- Rear half of the housing of a drone's small camera, which is tilted by hand through 90°.
- Datum: the tilt axis, at mid-width. The two halves meet in the plane of that axis.
- Front half: 17.5 mm wide, 12.4 mm high, 1 mm walls. It has two 1.6 mm holes, 3 mm deep, on the axis 6 mm to each side, and half-round trunnions like those needed here.
- Camera module: 8 x 8 mm, back face 1.6 mm ahead of the axis. A foam pad, 2 mm thick, sits on it 2.2 mm above the axis and must keep the module on its seat. A flat cable leaves 1.5 mm below the axis.
- Bearings on both sides: bores of 5.45 mm from 11.5 to 15.2 mm out. In each, an O-ring of 3 x 1.5 mm, centred 13.9 mm out, gives the friction.
- The aircraft's wall passes 6.7 mm behind the axis. 300,000 a year.

With a wall 6.7 mm behind the axis, a square back would strike it on tilting. So the back is a cylinder about the tilt axis with a radius of 6.15 mm, and it clears the wall equally at every angle.

Parting the housing on the axis lets both halves come from simple moulds, each with half of both trunnions. These are 5.2 mm thick where they turn in the bearings, then step down to 3.1 mm to carry the O-rings.

Two 1.5 mm pins, 2.4 mm long, enter the front half and line the trunnions up while cement sets. They stand on blocks that tie them to the back wall.

A prong, 4 x 1.2 mm, reaches forward to 1.35 mm from the module. It squeezes the 2 mm pad by 0.65 mm, so small errors in depth don't leave the module loose. Below it a slot of 6.8 x 3.8 mm lets the cable out and move. The material is ABS, which cements well.

The part in FreeCAD (millimetres):

```python
"""Camera back."""

import math
import FreeCAD as App
import Part
from FreeCAD import Vector

DRAFT = 1.0
LEAST_DRAFT = 0.6
HEAD_W = 17.5
HEAD_R = 6.2
HEAD_CORNER = 2.4
HEAD_WALL = 1
SENSOR = 8
SENSOR_BACK = -1.6
PRONG_W, PRONG_T, PRONG_Z, CAMERA_PAD, CAMERA_PAD_SQUEEZE = 4, 1.2, 2.2, (6, 3, 2), 0.65
TRUNNION_D, TRUNNION_STEP, TRUNNION_END, HEAD_PIN_X, HEAD_PIN_D = 5.2, 13, 14.9, 6, 1.5
RING_BORE = 3


def slope(angle):
    return math.tan(math.radians(angle))


def both(solid):
    """A feature of the left side, and its mirror image on the right."""
    return [solid, solid.mirror(Vector(0, 0, 0), Vector(1, 0, 0))]


def outline(x0, x1, y0, y1, r, z, inset=0):
    """The rectangle at height z with corner radius r, taken anticlockwise and moved in by inset."""
    x0, x1, y0, y1 = x0 + inset, x1 - inset, y0 + inset, y1 - inset
    if not r:
        return Part.makePolygon([Vector(x0, y0, z), Vector(x1, y0, z), Vector(x1, y1, z), Vector(x0, y1, z), Vector(x0, y0, z)])
    r = max(r - inset, 0.3)
    turns = []
    for x, y, angle in ((x0 + r, y0 + r, 180), (x1 - r, y0 + r, 270), (x1 - r, y1 - r, 0), (x0 + r, y1 - r, 90)):
        turns.append([Vector(x + r * math.cos(math.radians(a)), y + r * math.sin(math.radians(a)), z)
                      for a in (angle, angle + 45, angle + 90)])
    edges = []
    for k, (start, middle, end) in enumerate(turns):
        edges.append(Part.Arc(start, middle, end).toShape())
        edges.append(Part.LineSegment(end, turns[(k + 1) % 4][0]).toShape())
    return Part.Wire(edges)


def block(x0, x1, y0, y1, z0, z1, draft=0, r=0, inset=0):
    """An outline drawn from z0 to z1, narrowing by the draft on its way."""
    start = outline(x0, x1, y0, y1, r, z0, inset)
    end = outline(x0, x1, y0, y1, r, z1, inset + abs(z1 - z0) * slope(draft))
    return Part.makeLoft([start, end], True, True)


def rod(d, start, end):
    way = Vector(*end) - Vector(*start)
    return Part.makeCylinder(d / 2, way.Length, Vector(*start), way)


def along_y(solid):
    """A feature that was drawn along z, laid so that its z points to the nose and its y up."""
    return solid.rotated(Vector(0, 0, 0), Vector(1, 0, 0), 90)


def head_prism(reach, inset=0):
    """The camera head's outline, drawn from the plane of its axis toward the nose (reach > 0) or the tail."""
    return along_y(block(-HEAD_W / 2, HEAD_W / 2, -HEAD_R, HEAD_R, 0, reach, 1.5, HEAD_CORNER, inset))


def head_back(inset=0):
    """Behind its axis the head is round, so that it clears the wall at every tilt."""
    return head_prism(-HEAD_R - 1, inset).common(rod(2 * (HEAD_R - inset) - 0.1, (-HEAD_W, 0, 0), (HEAD_W, 0, 0)))


def trunnions():
    """The half of both trunnions that lies toward the tail."""
    tip = rod(RING_BORE + 0.1, (TRUNNION_STEP, 0, 0), (TRUNNION_END, 0, 0))
    tip = tip.makeChamfer(0.3, [e for e in tip.Edges if e.BoundBox.XMin > TRUNNION_END - 0.01])
    pin = rod(TRUNNION_D, (HEAD_W / 2 - 0.6, 0, 0), (TRUNNION_STEP, 0, 0)).fuse(tip)
    return both(pin.common(Part.makeBox(20, 5, 10, Vector(0, 0, -5))))


def make_camera_back():
    case = head_back().cut(head_back(HEAD_WALL))
    # trunnions, pins, a prong that presses on the camera module's pad, and a slot for its cable
    case = case.fuse(trunnions()).removeSplitter()
    inside = head_back(0.4)
    post = along_y(block(SENSOR / 2 + 0.4, HEAD_W / 2 - 0.6, -1.7, 1.7, -HEAD_R, 0, LEAST_DRAFT)).common(inside)
    case = case.fuse(both(post)).removeSplitter()
    tip = SENSOR_BACK + CAMERA_PAD[2] - CAMERA_PAD_SQUEEZE
    prong = along_y(block(-PRONG_W / 2, PRONG_W / 2, PRONG_Z - PRONG_T / 2, PRONG_Z + PRONG_T / 2, -HEAD_R, -tip, LEAST_DRAFT))
    case = case.fuse(prong.common(rod(2 * HEAD_R - HEAD_WALL, (-HEAD_W, 0, 0), (HEAD_W, 0, 0)))).removeSplitter()
    case = case.fuse(both(rod(HEAD_PIN_D, (HEAD_PIN_X, 0, 0), (HEAD_PIN_X, -2.4, 0)))).removeSplitter()
    case = case.cut(along_y(block(-3.3, 3.3, -3.2, 0.4, 0, -HEAD_R - 1, -DRAFT, 0.5)))
    return case.removeSplitter()


result = make_camera_back()
Part.show(result)
```
